This plate is the positive electrode under a wet blotting stack of 260 x 210 mm. It carries 0.5 A in salt buffer with methanol, at up to 45 °C, must not dissolve, and must let oxygen and liquid through.

Measure from the plate's middle. It rests on nine ribs of an ABS bed, each 1.8 mm wide, running in x and 25.4 mm apart, with one on the centre line. Fifteen M4 screws hold it: at y = 119.5, x = -125, -45, 35, 90 and 115; at y = -119.5, x = -115, -35, 45 and 125; and at x = ±136, y = -80, 0 and 80. A terminal with a 12 mm flange is welded underneath at (-22, 119.5) and sits in a close bore of the bed, so it locates the plate. The well's walls stand 142 mm in front and 139 mm to each side. A roller presses with 40 N. We need 1,500 a year, and can't plate or level sheet ourselves.

Stainless steel dissolves when it serves as an anode in salt buffer, so this is grade 2 titanium, 0.91 mm thick, platinum plated outside after the terminal is welded on.

The plate is 280 x 256 mm. Its 1,404 holes are 3 mm across at 6.35 mm pitch, a quarter of the rib spacing. The ribs therefore fall on the 3.35 mm webs and block no hole. Webs that wide also punch cleanly with a cluster tool; the sheet is levelled afterwards.

The holes stop short of the edges and leave a plain border at least 15 mm wide for the screws and the flange.

The bed grows more than titanium. The furthest screw is 281 mm from the terminal, so from 20 to 45 °C it shifts 281 x 71e-6 x 25 = 0.5 mm. Screw holes of 5.3 mm allow 0.65 mm.

CAD program (build123d, mm):

```python
"""Anode."""

from build123d import *

PLATE_L = 280
ANODE_W = 256
ANODE_CORNER = 8
ANODE_T = 0.91
ANODE_HOLE, ANODE_PITCH, ANODE_COUNT = 3, 6.35, (39, 36)
SCREW_X, SCREW_Y = 136, 119.5  # the heads clear 260 x 210 paper
PLATE_HOLE = 5.3  # room for the plastic to grow under the plates from 4 to 45 C
ANODE_SCREWS = [(s * x, s * y) for s in (1, -1) for x, y in [*((x, SCREW_Y) for x in (-125, -45, 35, 115)), *((SCREW_X, y) for y in (-80, 0, 80))]] + [(90, SCREW_Y)]


def perforated(outline, holes, thickness):
    """A plate with thousands of holes (x, y, d)."""
    face = Face(outline.face().outer_wire(), [Wire.make_circle(d / 2, Plane((x, y, 0))) for x, y, d in holes])
    return Part([Solid.extrude(face, (0, 0, thickness))])


ANODE_HOLES = [((i - (ANODE_COUNT[0] - 1) / 2) * ANODE_PITCH, (j - (ANODE_COUNT[1] - 1) / 2) * ANODE_PITCH) for i in range(ANODE_COUNT[0]) for j in range(ANODE_COUNT[1])]

with BuildSketch() as s:
    RectangleRounded(PLATE_L, ANODE_W, ANODE_CORNER)

result = perforated(s.sketch, [(*at, ANODE_HOLE) for at in ANODE_HOLES] + [(*at, PLATE_HOLE) for at in ANODE_SCREWS], ANODE_T)
```
